A mower's outer shell rests on four sprung posts, and this is the part of each post that rises by 10 mm when the shell is lifted. It carries a magnet, 10 mm across and 4 high, which a sensor reads through the floor of a blind well.

From the well's floor upward: the well is 24.7 mm across at the bottom and widens slightly. A stop ring with a 20 mm opening has its lower face at 13 mm. A guide bore runs from 34 to 44 mm and narrows upward from 12.4 to 12.2 mm. A return spring, 15.6 mm outside with 1 mm wire, pushes down from 34 mm. At 50 mm sits a stiff coil spring, 9 mm inside with 2 mm wire and closed ends, which must hold on firmly. Lifting the mower by its shell pulls up with 65 N. It must slide without grease. 80,000 a year.

It slides dry, so I mould it in acetal. A 12 mm shank runs in the guide bore, and a flange 24.2 mm across runs in the well; two guides that far apart keep it from tilting. The flange is 3 mm thick, which leaves 10 mm below the stop.

Above the flange the shank is thickened to 13.2 mm, which centres the return spring. The magnet snaps in from below behind three small barbs and ends 0.7 mm above the floor.

The stiff spring winds onto a 9.18 mm spigot, slightly tight. One turn of ridge, 0.45 mm high, fits the groove between two touching wires and takes the pull.

Two slides form the thread and a true cylinder. A flat on the flange holds the part while the spring is wound on, and keeps the gate's scar off the well's wall.

The model, in CadQuery:

```python
"""Post plunger. z is measured up from the ground; the well's floor is at z = 166 (WELL_Z)."""

import cadquery as cq

MAGNET_D, MAGNET_H = 10, 4  # N42, each with its marked north face down
CUP_R = 34
LEAD = 51
WELL_D = 25
WELL_Z = 166
PLUNGER_D = 12
POST_SPRING_Z = 216
COLLAR_Z = 244
POST_SPRING_D = 13
POST_WIRE = 2
POST_SPIGOT_D = POST_SPRING_D - 2 * POST_WIRE + 0.18
POST_COILS = 9
PLUNGER_FLAT = 11.2
LIFT_MAGNET_Z = WELL_Z + 0.7
POST_PITCH, RIDGE_H, RIDGE_ROOT, RIDGE_TIP = (COLLAR_Z - POST_SPRING_Z - 2 * POST_WIRE) / POST_COILS, 0.45, 1, 0.3  # the groove between two wires that touch is 0.33 wide at that height


def section(*points):
    """A sketch of (radius, z) points, to be revolved about z."""
    return cq.Workplane("XZ").polyline(points).close()


def helical(points, turns, first, lead=LEAD, radius=CUP_R):
    """A (radius, z) section swept along a thread's helix, from the angle first."""
    path = cq.Wire.makeHelix(lead, lead * turns, radius)
    return section(*points).sweep(path, isFrenet=True).rotate((0, 0, 0), (0, 0, 1), first)


def spring_thread(z):
    """One turn of ridge at the spring's pitch. It fits the groove between two round wires even where they touch, so the closed end winds over it."""
    r, sunk = POST_SPIGOT_D / 2, 0.2
    root, tip = (RIDGE_ROOT + (RIDGE_ROOT - RIDGE_TIP) * sunk / RIDGE_H) / 2, RIDGE_TIP / 2
    ridge = helical([(r - sunk, -root), (r + RIDGE_H, -tip), (r + RIDGE_H, tip), (r - sunk, root)], 1, 180, POST_PITCH, r)
    return ridge.translate((0, 0, z))


r, spigot, seat, roof, tip = PLUNGER_D / 2, POST_SPIGOT_D / 2, MAGNET_D / 2 - 0.07, LIFT_MAGNET_Z + MAGNET_H, POST_SPRING_Z + 6
plunger = section(
    (seat, WELL_Z), (WELL_D / 2 - 0.4, WELL_Z), (WELL_D / 2 - 0.4, WELL_Z + 2.95), (r + 0.6, WELL_Z + 3.05), (r + 0.6, roof + 1), (r, roof + 3),
    (r, POST_SPRING_Z), (spigot, POST_SPRING_Z), (spigot, tip - 0.3), (spigot - 0.3, tip), (2.2, tip), (2.7, roof), (seat, roof),
).revolve(360, (0, 0, 0), (0, 1, 0))
plunger = plunger.union(spring_thread(POST_SPRING_Z + 2))

barb = section(
    (seat + 0.3, LIFT_MAGNET_Z), (seat, LIFT_MAGNET_Z), (seat - 0.23, LIFT_MAGNET_Z - 0.25), (seat, WELL_Z), (seat + 0.3, WELL_Z),
).revolve(40, (0, 0, 0), (0, 1, 0))
for k in range(3):
    plunger = plunger.union(barb.rotate((0, 0, 0), (0, 0, 1), 40 + 120 * k))  # the magnet snaps in behind them

flat = cq.Workplane("YZ", origin=(PLUNGER_FLAT, 0, WELL_Z)).rect(2 * WELL_D, WELL_D).extrude(WELL_D)
plunger = plunger.cut(flat)  # holds it while the spring is wound on, and keeps the gate's scar off the well's wall

result = plunger
```
